Four levelling feet support a balancing machine of about 670 kg on a plain concrete floor, without being fixed to it, and this lower half of each foot is turned with a tommy bar to raise or lower its corner. Above it sits a cap 146 mm across that does not turn: its lower face is nominally 55 mm above the floor, an internal M48 x 2 thread runs 29 mm up from there, a 5 mm relief follows, and a lock screw presses on the mating thread 67 mm above the floor. Until the machine is level it may rest on two diagonal feet, which puts 670 × 9.81 / 2 = 3.3 kN on each; 480 pieces are needed a year.

The load is plain compression and 480 a year justify a pattern, so this is an iron sand casting with its thread turned.

The underside is hollow, 86 mm across at the floor and 28 mm deep. The foot therefore stands on an outer rim and cannot rock on a high spot in the middle. The rim's flat has about 6,400 mm², so 3.3 kN presses on the concrete with only 0.5 N/mm².

The body is 52 mm high, 3 mm short of the cap, which lets a corner go down by that much. The M48 x 2 boss runs from 57 to 84 mm, so the lock screw at 67 meets full thread. Below it a neck of 45 mm diameter gives the threading tool its run-out.

Four 12 mm holes for the tommy bar lie 90° apart. Moving the bar from one to the next is a quarter turn, or 0.5 mm of height. Their mouths are countersunk.

The model, in CadQuery:

```python
"""Foot base."""

import cadquery as cq

FOOT_D = 146
FOOT_BASE_H = 52
TOMMY_D = 12
TOMMY_SINK = 18
TOMMY_Z = 18
TOMMY_DEPTH = 20
FOOT_THREAD = 48
FOOT_NECK = 45
FOOT_BOSS = 32
FOOT_RELIEF = 5


def turned(points):
    """Revolves (radius, z) points about z."""
    return cq.Workplane("XZ").polyline(points).close().revolve(360, (0, 0), (0, 1))


def foot_base_hollow():
    """Cast into the underside, so that the foot stands on its rim"""
    return turned([(0, 0), (43, 0), (40, 28), (0, 28)]).faces(">Z").edges().fillet(10)


r, boss, neck, top = FOOT_D / 2, FOOT_THREAD / 2, FOOT_NECK / 2, FOOT_BASE_H + FOOT_BOSS
foot = (
    turned([
        (0, 0),
        (r - 3, 0),
        (r - 1, FOOT_BASE_H),
        (neck, FOOT_BASE_H),
        (neck, FOOT_BASE_H + FOOT_RELIEF),
        (boss, FOOT_BASE_H + FOOT_RELIEF),
        (boss, top - 2),
        (boss - 2, top),
        (0, top),
    ])
    .faces("<Z").edges().fillet(8)
    .edges(cq.selectors.RadiusNthSelector(-1)).fillet(3)
    .cut(foot_base_hollow())
)

# for a tommy bar
sink_depth = (TOMMY_SINK - TOMMY_D) / 2
tommy_hole = (
    cq.Workplane("XZ", origin=(r, 0, TOMMY_Z))
    .polyline([
        (0, 0),
        (0, TOMMY_SINK / 2),
        (-sink_depth, TOMMY_D / 2),
        (-TOMMY_DEPTH, TOMMY_D / 2),
        (-TOMMY_DEPTH, 0),
    ])
    .close()
    .revolve(360, (0, 0), (1, 0))
)
for angle in (0, 90, 180, 270):
    foot = foot.cut(tommy_hole.rotate((0, 0, 0), (0, 0, 1), angle))

result = foot
```
